Behind a drone's nose, one cross frame holds two thin body shells in shape and catches the front of the battery tray. From the body's datum, z up, the shells' inner faces stand at z = 62 and -57 in the middle, 52 and -54 at 47 mm to each side, and 39 and -46 at 70 mm. Two 3 mm side frames butt against its rear face, centred 52 mm each side of the middle. The tray slides forward until a tongue, 40 mm wide and 3 mm thick, enters at z = -44 to -41. Tray and battery weigh 2.1 kg and may pull up with 62 N at 3 g. The yearly need is 120.

The tongue has to find its place by feel and then stay down. Its slot is 41 mm wide and 3.4 mm high, so there is 0.5 mm of play at each side and little in height.

A flat plate serves both jobs, and laser-cut 3 mm plywood bonds well to the shells. It is 140 mm wide, enough to reach past the side frames and back them fully.

A window 52 x 60 mm with 12 mm corners takes weight out of the middle. It stops 10.6 mm above the slot, because that strip holds the tongue down. With all 62 N spread over the 41 mm slot, the strip bends with 0.32 N m: 318 / 57 mm³ = 5.6 MPa. Some 13 mm of wood remains under the slot, down to the shell.

The model, in FreeCAD:

```python
"""Nose frame, drawn flat: x runs across the body from its middle, y is the height above the datum (the brief's z), and the thickness is centred on z = 0."""

import math
import FreeCAD as App
import Part
from FreeCAD import Vector

GLUE, RIM = 0.1, 0.08  # bond line, and half of it where two half shells meet
PLY = 3
ROOT_Y, SEAM, TIP_Y = 205, 0.5, 1004
ROOT_LEAD, SWEEP = 190, 28.6
DROOP, DROOP_FROM, DROOP_RUN = 20, 150, 225  # the nose hangs below the chord plane
STATIONS = (0, 0.02, 0.08, 0.18, 0.30, 0.44, 0.56, 0.66, 0.75, 0.84, 0.93, 0.99)
FOIL_TOP = (0.6, 1.8, 4.0, 5.7, 6.1, 5.0, 3.4, 1.7, 0, 0, 0, 0)  # per cent of the chord, with a reflexed tail
FOIL_BOTTOM = (0.6, 1.6, 3.0, 4.1, 4.5, 4.4, 4.1, 3.7, 3.2, 2.2, 1.0, 0.15)
WING_LINES = ((ROOT_Y + SEAM / 2, 650), (250, 647), (330, 652), (430, 668), (600, 714), (850, 781), (TIP_Y, 822))  # y, trailing edge
BODY_LINES = (  # y, leading edge, trailing edge, heights of the back, depths of the belly
    (0, -78, 775, (8, 41, 71, 88, 95, 96, 89, 80, 68, 57, 49, 40), (17, 34, 48, 60, 67, 69, 66, 62, 53, 45, 43, 38)),
    (17, -75, 775, (8, 41, 70, 87, 94, 95, 88, 78, 66, 55, 46, 37), (17, 34, 48, 60, 67, 69, 66, 61, 53, 44, 41, 35)),
    (33, -69, 766, (9, 40, 68, 85, 91, 92, 85, 76, 64, 51, 39, 26), (17, 34, 48, 59, 66, 68, 65, 60, 52, 42, 36, 26)),
    (47, -60, 724, (11, 39, 65, 80, 87, 88, 82, 73, 61, 44, 26, 9), (17, 33, 47, 58, 65, 66, 63, 60, 53, 41, 27, 10)),
    (62, -48, 704, (13, 38, 60, 74, 81, 82, 75, 66, 51, 29, 8, 0), (17, 32, 45, 55, 62, 64, 61, 57, 50, 35, 15, 1)),
    (80, -28, 692, (14, 35, 53, 65, 72, 72, 64, 53, 36, 14, 1, 0), (17, 30, 42, 52, 58, 59, 55, 50, 41, 25, 8, 1)),
    (97, 20, 684, (13, 29, 43, 55, 61, 59, 49, 37, 20, 4, 0, 0), (15, 27, 37, 47, 52, 50, 45, 39, 30, 16, 6, 1)),
    (114, 93, 676, (10, 21, 33, 44, 49, 44, 34, 23, 8, 0, 0, 0), (11, 20, 31, 39, 42, 39, 34, 28, 21, 12, 5, 1)),
    (136, 146, 667, (6, 14, 25, 35, 38, 32, 23, 14, 2, 0, 0, 0), (6, 13, 22, 29, 31, 28, 25, 21, 17, 11, 5, 1)),
    (168, 169, 656, (3, 9, 20, 28, 30, 25, 17, 9, 0, 0, 0, 0), (3, 8, 15, 21, 23, 22, 20, 18, 16, 11, 5, 1)))
FLOOR_Z = -47
NOSE_FRAME_X = 2
TRAY_TONGUE = (6, 40)


def tan(degrees):
    return math.tan(math.radians(degrees))


def steps(a, b, count):
    return [a + (b - a) * k / count for k in range(count + 1)]


def fair(points, t):
    """The point at t (0 to 1) of the cubic B-spline that these control points draw."""
    spans = len(points) - 3
    k = min(int(t * spans), spans - 1)
    knots = [min(max(k + i - 3, 0), spans) / spans for i in range(8)]
    p = list(points[k:k + 4])
    for r in (1, 2, 3):
        for j in range(3, r - 1, -1):
            f = (t - knots[j]) / (knots[j + 4 - r] - knots[j])
            p[j] = [a + (b - a) * f for a, b in zip(p[j - 1], p[j])]
    return p[3]


def reach(points, axis, value):
    """Where along that curve a coordinate has this value."""
    line, low, high = [(p[axis],) for p in points], 0, 1
    rising = fair(line, low) < fair(line, high)
    for _ in range(22):
        middle = (low + high) / 2
        low, high = (middle, high) if (fair(line, middle)[0] < value) == rising else (low, middle)
    return low


def droop(x):
    return -DROOP * (max(DROOP_FROM - x, 0) / DROOP_RUN) ** 2


class Mould:
    """The inside face of one half shell. Its rows of control points follow each other along y; up is 1 or -1."""

    def __init__(self, net, up):
        self.net, self.up = net, up

    def row(self, v):
        return [fair(column, v) for column in zip(*self.net)]

    def frame(self, v, u):
        at, aside, ahead = [Vector(*fair(self.row(v + dv), u + du)) for dv, du in ((0, 0), (1e-5, 0), (0, 1e-5))]
        normal = (ahead - at).cross(aside - at)
        return at, normal * (self.up / normal.Length)

    def find(self, x, y):
        v = reach([row[0] for row in self.net], 1, y)
        return v, reach(self.row(v), 0, x)

    def height(self, x, y, offset=0):
        at, normal = self.frame(*self.find(x, y))
        return at.z + offset / normal.z + droop(x)


def lead(y):
    return ROOT_LEAD + (y - ROOT_Y) * tan(SWEEP)


def foil_row(y, front, back, heights, up):
    return [(front + s * (back - front), y, up * (h + RIM)) for s, h in zip((0, *STATIONS, 1), (0, *heights, 0))]


def wing_row(y, back, up):
    return foil_row(y, lead(y), back, [h * (back - lead(y)) / 100 for h in (FOIL_TOP if up > 0 else FOIL_BOTTOM)], up)


def body_net(up):
    half = [foil_row(y, front, back, top if up > 0 else bottom, up) for y, front, back, top, bottom in BODY_LINES]
    half.append(wing_row(ROOT_Y - SEAM / 2, WING_LINES[0][1], up))
    return [[(x, -y, z) for x, y, z in row] for row in half[:0:-1]] + half


BACK, BELLY = [Mould(body_net(up), up) for up in (1, -1)]
BEDDING = 1.3 * GLUE  # against a formed skin


def fitted(skins, a, b, thickness, count=24):
    """Upper and lower edge of a plate that stands between two skins on the line from a to b."""
    length = (b - a).Length
    way = (b - a) * (1 / length)
    faces = [Vector(-way.y, way.x, 0) * (k * thickness / 2) for k in (-1, 1)]
    runs = [length * (t - 0.1 * math.sin(2 * math.pi * t)) for t in steps(0, 1, count)]

    def edge(skin, pick):
        return [(r, pick(skin.height(p.x, p.y, -BEDDING) for p in [a + way * r + f for f in faces])) for r in runs]

    return edge(skins[0], min), edge(skins[1], max)


def spline(points):
    curve = Part.BSplineCurve()
    curve.interpolate(points)
    return curve.toShape()


def web(upper, lower):
    upper = [Vector(r, z, 0) for r, z in upper]
    lower = [Vector(r, z, 0) for r, z in lower]
    return Part.Face(Part.Wire([
        spline(upper),
        Part.makeLine(upper[-1], lower[-1]),
        spline(lower[::-1]),
        Part.makeLine(lower[0], upper[0]),
    ]))


def patch(x0, x1, y0, y1, radius=0):
    """A cutter for an opening, taller than the board."""
    block = Part.makeBox(x1 - x0, y1 - y0, 2 * PLY, Vector(x0, y0, -PLY))
    if radius:
        block = block.makeFillet(radius, [e for e in block.Edges if e.BoundBox.ZLength > PLY])
    return block


def slot(at, half, z0, z1):
    return patch(at - half, at + half, z0 - GLUE / 2, z1 + GLUE / 2)


def bulkhead(x, half):
    edges = fitted((BACK, BELLY), Vector(x, -half, 0), Vector(x, half, 0), PLY, count=40)
    upper, lower = [[(r - half, z) for r, z in edge] for edge in edges]
    return web(upper, lower)


outline = bulkhead(NOSE_FRAME_X, 70)
cuts = [patch(-26, 26, -30, 30, 12), slot(0, TRAY_TONGUE[1] / 2 + 0.5, FLOOR_Z + PLY, FLOOR_Z + 2 * PLY + 0.3)]
thickness = PLY

board = outline.extrude(Vector(0, 0, thickness / 2)).fuse(outline.extrude(Vector(0, 0, -thickness / 2))).removeSplitter()
for cut in cuts:
    board = board.cut(cut)

result = board
Part.show(result)
```
